An electrics box under a crawler's deck needs a cover that sheds rain and hose water and comes off for service; 200 a year. The box is 240 mm wide and 160 mm long outside, and its rim is the datum. A foam seal on the rim must be held at 5.5 mm thick. Each side wall has two M4 nuts, 36 mm ahead of and behind the middle, 8 mm below the rim. Cable glands stand out of the front and rear walls, up to 3.5 mm below the rim. Two posts rise directly behind the rear wall, touching its plane, with 200 mm between them.

The lid must press evenly on the seal and keep water off the joint. One sheet of 2 mm 5052 with two bends does it: light, rustproof, and with no corner to weld.

Only the sides have skirts. The glands leave no room for any in front or behind, so there the top overhangs the walls by 3 mm as eaves. At the rear, the full width stops 0.5 mm short of the posts, and a tab 196 mm wide carries the eaves on between them, 2 mm clear each side.

The lid is 245 mm wide, so the skirts pass the box with 0.5 mm of play a side. They are 22 mm high and reach past the screws. The 4.5 mm holes lie 15.5 mm below the top, which sets the seal to 5.5 mm when the screws are in. Tumbling takes the edge off the sheet before painting.

The part in build123d (millimetres):

```python
"""Box lid. Drawn lying on its top, z = 0, with its front toward +Y; the box's rim is then at z = 7.5.

BOX_Z and LID_SCREW_Z are heights above the ground, with the lid in place.
"""

from build123d import *

SIDES = (1, -1)  # ahead of the middle, behind it
CLEAR = {2.5: 2.7, 3: 3.4, 4: 4.5, 6: 6.6, 8: 9, 10: 11}  # clearance holes
BOX_W, BOX_L, BOX_H, BOX_Z, SHEET = 240, 160, 92, 100, 2  # every bend's inside radius is the thickness of its sheet
SHEET_PLAY = 0.5
GASKET_FITTED = 5.5
SIDE_SCREW_Y = 36
LID_SCREW_Z = 184
LID_H = 22
LID_EAVES, LID_TAB_W = 3, 196  # the rear eaves lie between the uprights


def channel_section(wide, high, plane, thick=SHEET):
    """Sheet bent to a U that stands on its floor."""
    with BuildSketch(plane) as section:
        with Locations((0, high)):
            RectangleRounded(wide, 2 * high, 2 * thick)
            RectangleRounded(wide - 2 * thick, 2 * (high - thick), thick, mode=Mode.SUBTRACT)
            Rectangle(wide, high, align=(Align.CENTER, Align.MIN), mode=Mode.SUBTRACT)
    return section.sketch


LID_W = BOX_W + 2 * (SHEET + SHEET_PLAY)
LID_Z, LID_ENDS = BOX_Z + BOX_H + GASKET_FITTED + SHEET, (0.5 - BOX_L / 2, BOX_L / 2 + LID_EAVES)


def lid_outline(wide):
    with BuildSketch() as outline:
        with Locations((0, sum(LID_ENDS) / 2)):
            Rectangle(wide, LID_ENDS[1] - LID_ENDS[0])
        Rectangle(LID_TAB_W, BOX_L + 2 * LID_EAVES)
    return outline.sketch


with BuildPart() as lid:
    extrude(Pos(0, sum(LID_ENDS) / 2, 0) * channel_section(LID_W, LID_H, Plane.XZ), (LID_ENDS[1] - LID_ENDS[0]) / 2, both=True)
    extrude(lid_outline(LID_TAB_W), SHEET)
    with Locations([Pos(0, way * SIDE_SCREW_Y, LID_Z - LID_SCREW_Z) * Rot(0, 90, 0) for way in SIDES]):
        Hole(CLEAR[4] / 2)

result = lid.part
```
